We need the left arm of a toy robot: shoulder, bent elbow look and forearm, rigid in one. Datum is the shoulder axis, which is horizontal, at the arm's inner face; the torso ends 0.2 mm inside that, all but a lug that stops the swing. It stands behind the axis, 5.8 to 8.2 mm from it, and reaches 1.6 mm outward through a notch in the cover; keep its path free.

A cover closes the shoulder from the torso side, bonded in. Its plate is 1.4 mm thick and will be cut to your opening; its 7 mm hub reaches 9.2 mm outward and must be steadied there. The helmet hangs 14.5 mm above the axis, and the shoulder must clear it as the arm swings. Outward you have 20 mm.

The hand turns about the forearm's line, 8.4 mm outward. Its 4.1 mm neck has a collar 40 mm in front of the axis and a 6 mm head behind, with a 1 mm O-ring between; they need a 2 mm wall. The hand goes in sideways from the torso side, then a keeper, 6.3 mm wide, shuts the seat up to 5 mm outward.

The arm slips at 9 mN m, so falls are the real load. 200,000 a year.

Cover, hand and keeper all enter from the torso side, so the arm is a shell open on that side. A plain two-part mould makes it, and the open back hardly shows. ABS takes falls and bonds with solvent to the cover.

The walls are 1.4 mm. The shoulder block is 10.6 mm thick, with rounded corners that keep it inside the helmet's limit as it swings. A ring inside it, bored 7.2 mm and 2.8 mm deep, takes the end of the cover's hub, so the cover is held at two depths and not by its edge alone.

The forearm starts 3 mm outward, clear of the torso, and its outer face splays by 7 degrees, which puts the wrist near the middle of its depth. The elbow is a round boss, only for looks.

At the front a 2 mm wall has a 4.3 mm slot for the neck. It widens to 6.4 mm below two shoulders, on which the keeper stops.

CAD program (CadQuery, mm):

```python
"""Arm left. From the shoulder axis at the arm's inner face, x points back, y up and z outward."""

import math
import cadquery as cq

THIN = 1.4
RIB = 1.2
DRAFT = 0.7
PLAY = 0.2
JOURNAL_D = 7
BLOCK = [(-11.5, 7), (-11.5, -6.5), (-6, -12.6), (4, -13), (10, -7.5), (10, 5), (5, 11.6), (-7.5, 11.6)]
BLOCK_T = 10.6
FOREARM = [(-6, 4.6), (-22, 4.6), (-35, 6.4), (-40, 4.4)]  # along it, half height
FOREARM_L, FOREARM_IN, FOREARM_SPLAY = -FOREARM[-1][0], 3, 7
ELBOW_X, ELBOW_D, ELBOW_T = -20, 11.4, 13.6
WRIST_Z = 8.4
WRIST_D = 4.1
WRIST_WALL = 2
KEEPER_Z = 5
Z = cq.Vector(0, 0, 1)


def tan(degrees):
    return math.tan(math.radians(degrees))


def oblong(x0, x1, y0, y1):
    return [(x0, y0), (x1, y0), (x1, y1), (x0, y1), (x0, y0)]


def peg(root, way, d, length, draft=DRAFT):
    """A boss, peg or core pin: d across at its tip, and wider by the draft toward its root."""
    if not draft:
        return cq.Workplane(obj=cq.Solid.makeCylinder(d / 2, length, cq.Vector(*root), way))
    return cq.Workplane(obj=cq.Solid.makeCone(d / 2 + length * tan(draft), d / 2, length, cq.Vector(*root), way))


def drawn(outline, z0, z1, draft=DRAFT):
    """A sketch drawn from z0 up or down to z1, narrowing by the draft."""
    block = cq.Workplane("XY").placeSketch(outline).extrude(abs(z1 - z0), taper=draft)
    if z1 < z0:
        block = block.mirror("XY")
    return block.translate((0, 0, z0))


def block_outline(inset=0.0):
    outline = cq.Sketch().polygon(BLOCK + BLOCK[:1]).vertices().fillet(4.4).reset()
    if inset:
        outline = cq.Sketch().face(outline.wires().val().offset2D(-inset)[0])
    return outline


def forearm_outline(inset=0.0):
    corners = FOREARM + [(x, -y) for x, y in FOREARM[::-1]]
    bend = FOREARM[2][0]
    outline = (
        cq.Sketch()
        .polygon(corners + corners[:1])
        .vertices(cq.selectors.BoxSelector((bend - 1, -9, -1), (bend + 1, 9, 1)))
        .fillet(6)
        .reset()
    )
    if inset:
        outline = (
            cq.Sketch()
            .face(outline.wires().val().offset2D(-inset, "intersection")[0])
            .polygon(oblong(-50, inset + WRIST_WALL - THIN - FOREARM_L, -9, 9), mode="s")
        )
    return outline


def arm_body(inset=0.0):
    """Shoulder block, forearm and elbow boss, so far under the skin. A room is open toward the torso."""
    low = -1 if inset else 0
    root = low if inset else FOREARM_IN
    block = (
        drawn(block_outline(inset), low, BLOCK_T - inset, 2 * DRAFT)
        .faces(">Z")
        .edges()
        .chamfer(2.2 - inset * 0.6)
    )
    slope = tan(FOREARM_SPLAY)
    above = (
        cq.Workplane(cq.Plane((BLOCK[0][0], 0, BLOCK_T - 0.4 - inset), (1, 0, -slope), (slope, 0, 1)))
        .rect(90, 40)
        .extrude(20)
    )
    forearm = drawn(forearm_outline(inset), root, 16).cut(above)
    elbow = peg((ELBOW_X, 0, root), Z, ELBOW_D - 2 * inset, ELBOW_T - inset - root)
    body = block.union(forearm).union(elbow)
    if not inset:
        body = body.faces(">Z").edges().fillet(1)
    return body


def wrist_seat():
    """A slot that is open toward the torso, with two shoulders on which the keeper stops."""
    r, wide = (WRIST_D + PLAY) / 2, FOREARM[-1][1] - RIB
    left = [(r, WRIST_Z), (r + 0.04, KEEPER_Z), (wide, KEEPER_Z), (wide + 0.06, 0)]
    return (
        cq.Workplane("YZ", origin=(-FOREARM_L - 1, 0, 0))
        .polyline(left + [(-y, z) for y, z in left[::-1]])
        .close()
        .extrude(WRIST_WALL + 1.5)
        .moveTo(0, WRIST_Z)
        .circle(r)
        .extrude(WRIST_WALL + 1.5)
    )


def make_arm_left():
    """Hollow toward the torso, where forearm and elbow stay open; a ring takes the cover's hub."""
    wall = cq.Sketch().polygon(oblong(BLOCK[0][0], BLOCK[0][0] + THIN + 0.25, -6, 6))
    room = (
        arm_body(THIN)
        .cut(peg((0, 0, BLOCK_T), -Z, JOURNAL_D + 2.1, THIN + 2.8))
        .cut(drawn(wall, BLOCK_T, 0, 2 * DRAFT))
    )
    return (
        arm_body()
        .cut(room)
        .cut(peg((0, 0, BLOCK_T - THIN), -Z, JOURNAL_D + PLAY, 3, 0))
        .cut(wrist_seat())
    )


result = make_arm_left()
```
